A plasma etch chamber's lid, reckoned at 105 kg, hangs by this arm from a carriage that climbs 300 mm inside a column 150 square. From the column's axis and the deck, with the lid down, the carriage's front face lies 68 in front of the axis and has M12 threads at x 8, 570 high, and x 51, 690 high, each behind a column slot 21 wide; the lid's housing, of 4.76 mm aluminium, offers a flat side at x -114, which starts level with the axis, runs backward and is 479 to 717 high. A button box with M4 screws at x 53, 625 and 652 high, and an air hose ride on the arm's front; the lid's centre lies 404 to the left and 180 behind, an earthquake adds 970 N sideways, and 360 arms are needed a year for clean rooms.

The load has to go round the column's corner, from its front to the housing at its left. That makes an L in plan with the same section at every height, so the arm is sawn from a 6061-T6 extrusion in lengths of 165. Milling it from a block would turn 18 kg into 3.2 kg.

Two ribs, 18 wide and 10 deep, pass through the slots with 1.5 on each side and bear on the carriage. Their M12 screws sit 127 apart, so the lid's 1,030 N x 0.434 m puts 3.5 kN across each.

The side leg, 14 thick, is welded to the housing and is the weakest section. The lid's weight twists it with 1,030 x 0.297 = 306 N m, or 3 x 306,000 / (165 x 14²) = 28 N/mm². An earthquake can push from any side, and the lid's centre lies 297 to the left of the leg and 248 behind its front end, a lever of up to 387: it bends the leg with 970 x 387 / (165 x 14² / 6) = 70 N/mm². The front leg, 22 thick, holds the M4 threads.

CAD program (build123d, mm):

```python
"""Lift arm."""

import math
from build123d import *

ADD, CUT = Mode.ADD, Mode.SUBTRACT
UP = (0, 0, 1)
FRONT = (0, -1, 0)
RIGHT = (1, 0, 0)


def facing(out, *points):
    """Places on a face, with z along out; on a wall their y points up."""
    across = RIGHT if out[2] else Vector(UP).cross(Vector(out))
    return [Plane(point, across, out).location for point in points]


def spread(frames, places):
    return [frame * place for frame in frames for place in places]


def both(half, middle=0):
    return middle - half, middle + half


CLEAR = {4: 4.5, 5: 5.5, 6: 6.6, 8: 9, 10: 11, 12: 13.5, 16: 17.5, 24: 26}
HOUSING_HALF = 290
COLUMN_AT = (404, -180)
COLUMN_W = 150
COLUMN_SLOTS = (8, 51)
SLOT_W = 21
CARRIAGE_Z = (547, 712)
CARRIAGE_W = 136
ARM_FRONT = -100
ARM_SCREWS = facing(FRONT, (COLUMN_SLOTS[0], ARM_FRONT, 570), (COLUMN_SLOTS[1], ARM_FRONT, 690))
ARM_TIE = facing(FRONT, (sum(COLUMN_SLOTS) / 2, ARM_FRONT, CARRIAGE_Z[0] + 10))
HOIST_BOX = ((40, 66), (ARM_FRONT - 20, ARM_FRONT), (582, 662))
HOIST_SCREWS = facing(FRONT, *[(sum(HOIST_BOX[0]) / 2, HOIST_BOX[1][0], z) for z in (625, 652)])


def filleted(points, radii, closed):
    """A wire through the points, with each corner rounded by its radius."""
    points, stops = [Vector(p) for p in points], []
    for k, (p, r) in enumerate(zip(points, radii)):
        if not r or not closed and k in (0, len(points) - 1):
            stops.append([p])
            continue
        a, b = (points[k - 1] - p).normalized(), (points[(k + 1) % len(points)] - p).normalized()
        half = math.acos(a.dot(b)) / 2
        stops.append([p + a * (r / math.tan(half)), p + (a + b).normalized() * (r / math.sin(half) - r), p + b * (r / math.tan(half))])
    edges = []
    for k, stop in enumerate(stops):
        if len(stop) == 3:
            edges.append(Edge.make_three_point_arc(*stop))
        onward = stops[(k + 1) % len(stops)][0]
        if (closed or k + 1 < len(stops)) and (onward - stop[-1]).length > 1e-6:
            edges.append(Edge.make_line(stop[-1], onward))
    return Wire(edges)


def outline(*corners):
    """A sketch with corners (u, v) or (u, v, radius)."""
    if sum(a[0] * b[1] - a[1] * b[0] for a, b in zip(corners, corners[1:] + corners[:1])) < 0:
        corners = corners[::-1]
    return Face(filleted([c[:2] for c in corners], [c[2] if len(c) > 2 else 0 for c in corners], True))


def disc(d, u=0, v=0):
    return Face(Wire.make_circle(d / 2, Plane((u, v, 0))))


def prism(axis, sketches, span, mode=ADD):
    """Extrudes over a span of the axis. Sketches are in (y, z) for x, (x, z) for y and (x, y) for z."""
    low, high = sorted(span)
    plane = {"x": Plane.YZ.offset(low), "y": Plane.XZ.offset(-high), "z": Plane.XY.offset(low)}[axis]
    faces = [plane * face for sketch in (sketches if isinstance(sketches, list) else [sketches]) for face in sketch.faces()]
    extrude(faces, amount=high - low, dir=plane.z_dir, mode=mode)


def drill(places, d, depth, start=0):
    """Holes under the places, from start to depth."""
    extrude([place * Pos(0, 0, -depth) * disc(d) for place in places], amount=depth - start, mode=CUT)


def tie_holes(places, across):
    """A cable tie goes through each pair."""
    return spread(places, [Pos(Vector(across) * side) for side in both(7)])


def lift_arm_section():
    """An extrusion; its two ribs reach the carriage through the column's slots."""
    wall, back, face = HOUSING_HALF - COLUMN_AT[0], -COLUMN_W / 2 - 3, -CARRIAGE_W / 2
    ribs = [corner for x in COLUMN_SLOTS[::-1] for left, right in [both(SLOT_W / 2 - 1.5, x)] for corner in ((right, back, 1), (right, face, 1), (left, face, 1), (left, back, 1))]
    return [(wall, ARM_FRONT, 2), (66, ARM_FRONT, 2), (66, back, 2), *ribs, (wall + 14, back, 10), (wall + 14, 130, 2), (wall, 130, 1)]


with BuildPart() as arm:
    prism("z", outline(*lift_arm_section()), CARRIAGE_Z)
    drill(ARM_SCREWS, CLEAR[12], 40)
    drill(tie_holes(ARM_TIE, RIGHT), 5, 23)
    drill(HOIST_SCREWS, 4, 34)

result = arm.part
```
